This piece joins a welding robot's flange to the collision clutch that carries the gun, and keeps welding voltage out of the robot.

Heights are from the clutch's flat top face.
- Robot side: ISO 9409-1-50-4-M6 flange, with four M6 screws on a 50 mm circle, a 31.5 mm centring recess, and a 6 mm dowel on the same circle midway between two screws.
- Clutch side: 70 mm diameter, with a 33.9 mm spigot 2 mm high. Four M5 screws on a 26 x 52 mm rectangle reach 7.5 mm up. A 4 mm dowel at (26, -13) mm stands 3.5 mm up.
- The robot's screws go in first, from the clutch side.
- Load: 30 N·m in any direction.
- No metal path between the two sides; 113 V in service, 1,000 V on test.
- 1,000 a year.

The disc must be a structural insulator, so I turn it from phenolic laminate sheet, 70 mm across and 18 mm thick.

The robot's screw heads sink 11.5 mm from below. That leaves 6.5 mm of laminate under them and, with a 1.6 mm washer and a 6 mm head, 3.9 mm of air to the clutch.

M5 threads cut in laminate would be weak. The four holes are tapped M8 x 1 for steel inserts 10 mm long, which have about twice the thread area in the laminate: 8 x 10 against 5 x 7.5 mm.

The robot's dowel hole is blind, 8.5 mm deep, so the pin can't reach the clutch. Between the holes for the robot's screws and dowel and those for the clutch's, at least 2.5 mm of laminate remains.

A 31.45 mm pilot centres the disc on the robot, and a 34 mm recess centres the clutch. The recess is 2.5 mm deep, so the 2 mm spigot never bottoms and the flat faces seat.

The model, in CadQuery:

```python
"""Insulating disc."""

import cadquery as cq

PLAY = 0.05  # between bare machined faces
CLEAR = {2: 2.2, 3: 3.4, 5: 5.5, 6: 6.6, 8: 9}
DOWEL_D = 6
DOWEL_SINK = 8.5
CLOCK_D = 4
CLOCK_L = 10
DISC_H, DISC_CHAMFER = 18, 3.5
PILOT_D, PILOT_H = 31.5 - PLAY, 0.5
ROBOT_PCD, ROBOT_SINK_D, ROBOT_SINK = 50, 13, 11.5  # for M6 heads on ISO 7089 washers
REGISTER_D = 34
RECESS_H = 2.5
MOUNT_GRID = (26, 52)
INSERT_THREAD = (8, 1)
INSERT_TAP = 11.5
CASE_D = 70
DISC_CLOCK = (MOUNT_GRID[1] / 2, -MOUNT_GRID[0] / 2)

bottom = cq.Workplane("XY")
underside = bottom.workplane(invert=True)  # holes from here go up into the disc
shoulder = bottom.workplane(offset=DISC_H)


def tapped_holes(points, d, depth, pitch):
    """Blind threads, drilled two pitches deeper."""
    return points.cboreHole(d - pitch, d, depth, depth + 2 * pitch)


disc = (
    cq.Workplane("XY")
    .circle(CASE_D / 2)
    .extrude(DISC_H)
    .edges(">Z")
    .chamfer(DISC_CHAMFER)
    .copyWorkplane(shoulder)
    .circle(PILOT_D / 2)
    .extrude(PILOT_H)
)
disc = disc.copyWorkplane(bottom).circle(REGISTER_D / 2).cutBlind(RECESS_H)
disc = (
    disc.copyWorkplane(underside)
    .polarArray(ROBOT_PCD / 2, 0, 360, 4)
    .cboreHole(CLEAR[6], ROBOT_SINK_D, ROBOT_SINK)
)
# blind, so that the robot's dowel cannot reach the clutch
disc = (
    disc.copyWorkplane(shoulder)
    .polarArray(ROBOT_PCD / 2, 45, 360, 1)
    .hole(DOWEL_D, DOWEL_SINK)
)
disc = tapped_holes(
    disc.copyWorkplane(underside).rarray(*MOUNT_GRID, 2, 2),
    INSERT_THREAD[0],
    INSERT_TAP,
    INSERT_THREAD[1],
)
disc = disc.copyWorkplane(bottom).moveTo(*DISC_CLOCK).circle(CLOCK_D / 2).cutBlind(CLOCK_L / 2)

result = disc
```
